A pipette shows its set volume on a small mechanical counter. This wheel shows one decimal place. It must move one digit when the faster wheel above completes a turn, pass its own carry to the wheel below, and be the same part in both places.

Heights are from the wheel's lower face:
- It turns freely on a 4 mm spindle, in a chamber 8.9 mm across; the next wheel starts at 4.4 mm.
- Carry pinions stand 5.6 mm from the spindle: 3.8 mm across the tips, eight round teeth 0.55 mm thick.
- The driving pinion's teeth begin at 3.6 mm and turn a quarter turn per carry.
- The driven pinion's eight teeth reach up to 1.0 mm, and every other one on to 2.2 mm. It must be blocked between carries.
- Torque is below 15 N mm. The counter is never steamed.
- 6,000 a year.

Three jobs are stacked in 4.3 mm of height, so I mould the wheel in acetal, which runs dry on steel and fills fine teeth. All teeth lie along the pull.

- Top, 3.4 to 4.2 mm: twenty teeth, 8.5 mm across the tips. A quarter turn of the pinion is two teeth, and so 36°, one digit.
- Middle, 1.3 to 3.4 mm: a plain drum 8.5 mm across. The driven pinion's long teeth ride on it and cannot turn between carries. Ten equal ticks would not tell one digit from another, so the figures 0 to 9, 1.6 mm high and 1.0 mm wide, are laser-marked on the moulded drum. The acetal is a black grade that a laser marks white. The fastest wheel is on top, so the number reads upward and the figures lie on their side, tops to the left; upright, 120 would read 021 from the top. They stand from 2.3 to 3.3 mm, above the long teeth, which would rub them. Seen from outside they rise to the right, and the point opposite the notch falls between 9 and 0, because the window is opposite the pinions. The marks have no depth, so the model shows a plain drum.
- Bottom, up to 1.3 mm: only two teeth, 18° apart, which move the driven pinion a quarter turn once a revolution. A notch in the drum's lower edge lets the long tooth through at that moment. The drum closes it above, so the steel that forms it must leave through the gap between the two teeth. A plain taper, 0.6 mm wide at its floor and 1.0 mm at its mouth, would not come out by a straight pull: each side would reach about 0.08 mm over the tooth below. So the notch takes the outline of the gap, 0.57 mm wide at the floor and 0.70 mm where the teeth's round tips begin, and opens to 1.0 mm at its mouth. The same pinion tooth already passes through that gap.

The bore is 4.1 mm. A raised hub, 6 mm across, ends at 4.3 mm, so neighbouring wheels touch on a small face and keep 0.1 mm of play.

CAD program (build123d, mm):

```python
"""Digit wheel."""

from build123d import *

WHEEL_H = 4.3
DRUM_D = 8.5
WHEEL_ROOT_D = 7.1
TOOTH_W = 0.55
LAYER = 0.8
CARRY = 1.3
NOTCH_W = 1.1
DIGITS = 10
BAND = WHEEL_H - LAYER - 0.1
JOURNAL_D = 4
ON = (Align.CENTER, Align.CENTER, Align.MIN)


def teeth(count, tip_d, start=0, span=360):
    """Round-topped teeth, as in clockwork."""
    with BuildSketch() as sketch:
        with PolarLocations(tip_d / 2 - 0.5, count, start, span):
            SlotOverall(1, TOOTH_W)
    return sketch.sketch


def drum():
    """A plain drum for the figures; below it the two teeth, and in its lower edge the notch, that carry to the next wheel."""
    step = 360 / DIGITS
    with BuildPart() as part:
        with BuildSketch(Plane.XY.offset(CARRY)):
            Circle(DRUM_D / 2)  # laser-marked 0 to 9, anticlockwise from above, with 0 at -y
        extrude(amount=BAND - CARRY)
        with BuildSketch(Plane.XY.offset(CARRY)):
            with PolarLocations(DRUM_D / 2, 1, 90 - step / 2):
                Polygon((-0.7, -0.3), (0.1, -NOTCH_W / 2), (0.1, NOTCH_W / 2), (-0.7, 0.3), align=None)
            add(teeth(2, DRUM_D, 90 - 3 * step / 4, step), mode=Mode.SUBTRACT)  # nowhere over the teeth below, for a straight pull
        extrude(amount=CARRY, mode=Mode.SUBTRACT)
        with BuildSketch():
            Circle(WHEEL_ROOT_D / 2)
            add(teeth(2, DRUM_D, 90 - 3 * step / 4, step))
        extrude(amount=CARRY)
    return part.part


with BuildPart() as wheel:
    add(drum())
    with BuildSketch(Plane.XY.offset(BAND)):
        Circle(WHEEL_ROOT_D / 2)
        add(teeth(2 * DIGITS, DRUM_D, 90 / DIGITS))
    extrude(amount=LAYER)
    Cylinder(3, WHEEL_H, align=ON)
    Hole((JOURNAL_D + 0.1) / 2)

result = wheel.part
```
